Matt front of a webcam's head, holding a removable round face. Datum: middle of the head; x right, y up, z to the front. Face centre: y 6.95.
- Housing's edge: oval 37.8 × 50.9 at z 7.65.
- Carrier behind: two bosses on the face's vertical centre line, 13.3 above and below its centre, tops at z 5.7, with 3.0 spigots 0.4 high and M1.4 screws. Two posts at x ±7, y -17.5 end at z 8.0. Slots at y -10, outer edges at x ±15.7, have their rear side at z 0.
- Face: 34.3 across, on tape at z 6.9; 1.4 pegs at (-10.8, 9.2) and (10.8, -9.2) from its centre.
- Through it pass two 12.2 lens seals at x ±7.3 and a light guide of 3.6 × 1.8, 9.9 below the face's centre.
- Four 4 × 2 magnets, 5.6 aside and 11 up or down from the centre, tops at z 8.05.
- 100,000 a year.

The panel's fixings can hide under the removable face, so a round well takes the face and the two screws stand in its floor. PC-ABS is moulded against a textured cavity.

The well is 34.66 wide, which leaves 0.18 round the face, and its floor is 1.2 thick. One opening of 27.4 × 12.8 passes both lens seals. Shallow cups hold the magnets. For the pegs, and again for the spigots, one hole is round and the other is a slot, so that spacing errors do not jam them.

The screws hold the top and the middle. Two hooks, 7.0 long, therefore hold the lower part. Each bends 0.43 on the way in, for 1.5 × 1.2 × 0.43 / 7² = 1.6 % strain. Below the well the panel is hollowed to z 8.0, which avoids a thick chin, and there the two posts support it against a thumb.

The model, in FreeCAD:

```python
"""Front panel."""

import math
import FreeCAD as App
import Part
from FreeCAD import Vector

HEAD_W = 42.8
HEAD_H = 55.9
END_R = 21.0
END_Y = HEAD_H / 2 - END_R
BULGE = HEAD_W / 2 - END_R
FLANK_X = (END_Y**2 - BULGE**2) / (2 * BULGE)
BLEND = math.atan2(END_Y, FLANK_X)  # where the ends run into the flanks
DRAFT = 0.7  # hidden walls, ribs and bosses
FIT = 0.1  # play a side where a moulding locates another piece, and under a hook
FRONT_LIP = (2.5, 7.65)
BOSS_D = 3.0
CLEAR_D = 1.7
HOOK_W, HOOK_T, BARB, BARB_L = 2.4, 1.15, 0.53, 1.0
FRONT_HOOK_X, FRONT_HOOK_Y = 15.6, -10.0
FACE_Y = END_Y
PANEL_EDGE, PANEL_SHOULDER, PANEL_CROWN = (FRONT_LIP[0] + FIT, 7.65), (3.8, 9.15), (14.0, 10.0)
WELL_Z, WELL_T, CHIN_Z = 6.9, 1.2, 8.0  # the floor under the face disc, and the roof of the hollow below it
RING_D = 34.3
RING_GAP = 0.18
RING_FOOT = 8.2
PEG_X = 10.8
PEG_Y = 9.2
PEG_D = 1.4
SPIGOT_L, SNUG = 0.4, 0.04  # the carrier's two bosses centre the front panel; play a side at these and at the pegs
DISC_UNDER = 8.25
EYE_X = 7.3
LIGHT_W = 3.6
LIGHT_DROP = 9.9
GUIDE_T = 1.8
PANEL_SCREW_Y = 13.3
MAGNET_D, MAGNET_T, MAGNET_X, MAGNET_Y = 4.0, 2.0, 5.6, 11.0
MAGNET_Z = DISC_UNDER - 2 * FIT - MAGNET_T
DECK_Z = 0.0
GASKET_D = 12.2
PANEL_SCREWS = [(0, FACE_Y + s * PANEL_SCREW_Y) for s in (-1, 1)]
PEGS = [(-PEG_X, PEG_Y), (PEG_X, -PEG_Y)]
MAGNETS = [(sx * MAGNET_X, sy * MAGNET_Y) for sx in (-1, 1) for sy in (-1, 1)]
LIGHT_Y = FACE_Y - LIGHT_DROP
RIM = App.Placement(
    Vector(END_R * math.cos(BLEND), END_Y + END_R * math.sin(BLEND), 0),
    App.Rotation(Vector(0, 0, 1), 180 + math.degrees(BLEND)),
)


def lean(height, degrees=DRAFT):
    return height * math.tan(math.radians(degrees))


def outline(inset=0.0):
    """The head's oval, drawn in by inset."""
    x, y = (END_R - inset) * math.cos(BLEND), END_Y + (END_R - inset) * math.sin(BLEND)
    w, h = HEAD_W / 2 - inset, HEAD_H / 2 - inset
    spots = [(x, y), (0, h), (-x, y), (-w, 0), (-x, -y), (0, -h), (x, -y), (w, 0), (x, y)]
    points = [Vector(u, v, 0) for u, v in spots]
    return Part.Wire([Part.Arc(*points[k:k + 3]).toShape() for k in (0, 2, 4, 6)])


def oval(inset=0.0):
    return Part.Face(outline(inset))


def tangent_arc(start, end, tangent):
    """An arc that leaves start along the unit vector tangent, and its direction at end."""
    chord = end - start
    length = chord.Length
    way = chord * (1 / length)
    along = tangent.dot(way)
    middle = start + (tangent + way) * (length / (2 * (1 + along)))
    return Part.Arc(start, middle, end).toShape(), way * (2 * along) - tangent


def hook(x, y, root, catch):
    """A snap hook from z = root, its outer face at x and its barb outward, latching at z = catch."""
    out, way = math.copysign(1, x), math.copysign(1, catch - root)
    slope, tip = lean(abs(catch - root)), catch + way * BARB_L
    section = [(slope, root), (0, catch), (BARB, catch), (BARB, catch + way * 0.15), (-0.05, tip), (-HOOK_T + 0.1, tip), (-HOOK_T, root)]
    points = [Vector(x + out * u, y - HOOK_W, z) for u, z in section]
    arm = Part.Face(Part.makePolygon(points + points[:1])).extrude(Vector(0, 2 * HOOK_W, 0))
    ends = []
    for z, inset in ((root, 0), (tip, lean(abs(tip - root)))):
        u, v = 3 - inset, HOOK_W / 2 - inset
        corners = [Vector(x + a * u, y + b * v, z) for a, b in ((-1, -1), (1, -1), (1, 1), (-1, 1))]
        ends.append(Part.makePolygon(corners + corners[:1]))
    return arm.common(Part.makeLoft(ends, True, True))


def panel_openings():
    """The ways through the front panel's well, for the lenses and the light guide."""
    ways = []
    for y, w, h, r in (
        (FACE_Y, 2 * EYE_X + GASKET_D + 0.6, GASKET_D + 0.6, 3),
        (LIGHT_Y, LIGHT_W + 0.6, GUIDE_T + 0.6, 0.4),
    ):
        way = Part.makeBox(w, h, WELL_T, Vector(-w / 2, y - h / 2, WELL_Z - WELL_T))
        ways.append(way.makeFillet(r, [e for e in way.Edges if e.BoundBox.ZLength > WELL_T / 2]))
    return ways


def pilots(spots, d):
    """A round hole and a slot in line with it, for two pins of diameter d."""
    (x, y), (u, v) = spots
    r, a = d / 2 + SNUG, 0.2
    hole = Part.Face(Part.Wire(Part.Circle(Vector(x, y, 0), Vector(0, 0, 1), r).toShape()))
    slot = Part.Face(Part.Wire([
        Part.LineSegment(Vector(-a, -r, 0), Vector(a, -r, 0)).toShape(),
        Part.Arc(Vector(a, -r, 0), Vector(a + r, 0, 0), Vector(a, r, 0)).toShape(),
        Part.LineSegment(Vector(a, r, 0), Vector(-a, r, 0)).toShape(),
        Part.Arc(Vector(-a, r, 0), Vector(-a - r, 0, 0), Vector(-a, -r, 0)).toShape(),
    ]))
    slot.rotate(Vector(0, 0, 0), Vector(0, 0, 1), math.degrees(math.atan2(v - y, u - x)))
    slot.translate(Vector(u, v, 0))
    return Part.makeCompound([hole, slot])


def gate_relief():
    """A notch from behind in the foot of the well, for the gate marks of the face disc and the bright ring."""
    return Part.makeBox(3, 2, RING_FOOT + 0.8 - WELL_Z + WELL_T, Vector(-1.5, FACE_Y - RING_D / 2 - 1.5, WELL_Z - WELL_T))


def make_front_panel():
    well_r = RING_D / 2 + RING_GAP
    centre = Vector(0, FACE_Y, WELL_Z)

    crown, shoulder, edge = [Vector(u, 0, z) for u, z in (PANEL_CROWN, PANEL_SHOULDER, PANEL_EDGE)]
    dome, tangent = tangent_arc(crown, shoulder, Vector(-1, 0, 0))
    brow, tangent = tangent_arc(shoulder, edge, tangent)
    foot = Part.makePolygon([edge, Vector(PANEL_EDGE[0] + 0.05, 0, WELL_Z), Vector(PANEL_CROWN[0], 0, WELL_Z), crown])
    profile = Part.Wire([dome, brow] + foot.Edges)
    profile.Placement = RIM
    panel = outline().makePipeShell([profile], True, True)
    middle = oval(PANEL_CROWN[0]).extrude(Vector(0, 0, PANEL_CROWN[1] - WELL_Z))
    panel = panel.fuse(middle.translated(Vector(0, 0, WELL_Z))).removeSplitter()

    depth = CHIN_Z - WELL_Z
    chin = oval(PANEL_SHOULDER[0] + 0.2).extrude(Vector(0, 0, depth)).translated(Vector(0, 0, WELL_Z))
    chin = chin.cut(Part.makeCylinder(well_r + WELL_T, depth, centre))
    chin = chin.cut(Part.makeBox(HEAD_W, HEAD_H, depth, Vector(-HEAD_W / 2, FRONT_HOOK_Y + HOOK_W, WELL_Z)))
    w, h = 3 + 2 * HOOK_T + 0.4, HOOK_W + 2.4
    for s in (-1, 1):
        corner = Vector(s * (FRONT_HOOK_X + 1.5) - w / 2, FRONT_HOOK_Y + 1 - h / 2, WELL_Z)
        chin = chin.cut(Part.makeBox(w, h, depth, corner))
    panel = panel.cut(chin)

    panel = panel.fuse(Part.makeCone(well_r + 0.7, well_r + 0.8, WELL_T, centre - Vector(0, 0, WELL_T))).removeSplitter()
    panel = panel.cut(Part.makeCone(well_r, well_r + lean(4), 4, centre))

    spots = [Vector(x, FACE_Y + y, MAGNET_Z) for x, y in MAGNETS]
    panel = panel.fuse([Part.makeCylinder(MAGNET_D / 2 + 1, 1, p - Vector(0, 0, 1)) for p in spots]).removeSplitter()
    panel = panel.cut([Part.makeCylinder(MAGNET_D / 2 + FIT, 1, p) for p in spots])

    panel = panel.cut(panel_openings())
    pegs = pilots(PEGS, PEG_D).extrude(Vector(0, 0, WELL_T))
    panel = panel.cut(pegs.translated(Vector(0, FACE_Y, WELL_Z - WELL_T)))
    spigots = pilots(PANEL_SCREWS, BOSS_D).extrude(Vector(0, 0, SPIGOT_L))
    panel = panel.cut(spigots.translated(Vector(0, 0, WELL_Z - WELL_T)))
    panel = panel.cut(gate_relief())
    panel = panel.cut([Part.makeCylinder(CLEAR_D / 2, WELL_T, Vector(x, y, WELL_Z - WELL_T)) for x, y in PANEL_SCREWS])

    panel = panel.fuse([hook(s * FRONT_HOOK_X, FRONT_HOOK_Y, WELL_Z, DECK_Z - FIT) for s in (-1, 1)])
    return panel.removeSplitter()


result = make_front_panel()
Part.show(result)
```
